- Closes the front end of a delivery robot's chassis channel and carries the emergency stop button, which anyone on the pavement may slap hard.
- The channel is 3 mm aluminium 5052, 134 mm wide inside, with 3 mm inside radii at its lower corners.
- Datum: the channel's inner floor. The body's floor pan lies 131 mm above it and must not be touched.
- The button needs a 22.3 mm hole, on the centre line, 34 mm above the datum. Its nut grips from behind.
- Street spray and grit reach the front.
- One per robot, so 100 a year.

This is a flat closing plate, so it is laser-cut from the same 3 mm 5052 as the channel and welded into its end. Equal thickness makes the joint easy to weld, and the plate stiffens the open end against a slap on the button.

It is 133.8 mm wide, which leaves 0.1 mm a side for the weld. At 130.5 mm high it stays 0.5 mm below the floor pan. All corners are rounded to 3.5 mm; the lower two thereby clear the channel's 3 mm bends, and with four alike the plate has no special corner to cut. The button's hole is cut in the same pass, 34 mm above the lower edge.

CAD program (FreeCAD, mm):

```python
"""Nose plate. The origin is the centre of the button's hole, on the plate's back face, 34 mm above the channel's inner floor; y is up and z points to the front."""

import FreeCAD as App
import Part
from FreeCAD import Vector

SPINE_W = 140
SPINE_Z = 175
SPINE_T = 3
BUTTON_Z, PANEL_HOLE_D = 212, 22.3
BODY_Z = 306
SHELL_T = 3
FIT_GAP = 0.5
FLOOR_Z = BODY_Z + SHELL_T

width = SPINE_W - 2 * SPINE_T - 0.2
height = FLOOR_Z - SPINE_Z - SPINE_T - FIT_GAP

plate = Part.makeBox(width, height, SPINE_T, Vector(-width / 2, SPINE_Z + SPINE_T - BUTTON_Z, 0))
corners = [e for e in plate.Edges if abs(e.CenterOfMass.z - SPINE_T / 2) < 1e-6]
plate = plate.makeFillet(SPINE_T + 0.5, corners)
plate = plate.cut(Part.makeCylinder(PANEL_HOLE_D / 2, SPINE_T + 2, Vector(0, 0, -1)))

result = plate
Part.show(result)
```
